A pool cleaning robot sucks water up through a slot in its tray, and this part must shut the slot when the pump stops, so that dirt stays in. Measure from a line of three bosses, 6.2 mm across, at 0 and ±55 mm. The slot is 140 x 18 mm, centred on the middle boss, with its near edge 8.5 mm from the line; its rim is 2.4 mm wide and level with the boss tops. A bar clamps the part along the line, reaching 4.2 mm to each side. It leaves a gap of 0.8 mm and sends a 5.1 mm collar down to each boss.

One litre of water a second has to push the part open, and up to 100 mm of water rests on it when shut. There is 50 mm of free height above. Chlorinated water, 5 to 35 °C; 30,000 a year.

The part has to bend easily along one edge and lie flat on a rim, so a plain sheet does both jobs without a hinge. I choose silicone, which stays soft in cold water and stands chlorine. It is 1 mm thick: 100 mm of water over the 18 mm slot bends it with only about 0.24 MPa.

The outline is 150 x 37 mm with 4 mm corners. It passes the slot by 5 mm at each end and 5.5 mm at the free edge, so it still covers the whole 2.4 mm rim if it shifts by a millimetre or two. Behind the boss line 5 mm remains for the clamp. Three 5.2 mm holes clear the collars, and the 0.8 mm gap squeezes the sheet by 0.2 mm. Everything is flat, so a steel-rule die cuts outline and holes in one stroke.

The model, in OpenSCAD:

```openscad
// Flap. The non-return flap over the mouth, about its middle screw.

$fn = 96;

FLAP_SIZE = [150, 37, 1];
FLAP_SCREW_X = [-55, 0, 55];
FLAP_HOLE_D = 5.2;
FLAP_CORNER_R = 4;
FLAP_EDGE_Y = -5;

module flap_outline() {
    translate([-FLAP_SIZE[0] / 2, FLAP_EDGE_Y])
        offset(r = FLAP_CORNER_R)
            offset(delta = -FLAP_CORNER_R)
                square([FLAP_SIZE[0], FLAP_SIZE[1]]);
}

module flap() {
    linear_extrude(height = FLAP_SIZE[2])
        difference() {
            flap_outline();
            for (x = FLAP_SCREW_X)
                translate([x, 0])
                    circle(d = FLAP_HOLE_D);
        }
}

flap();
```
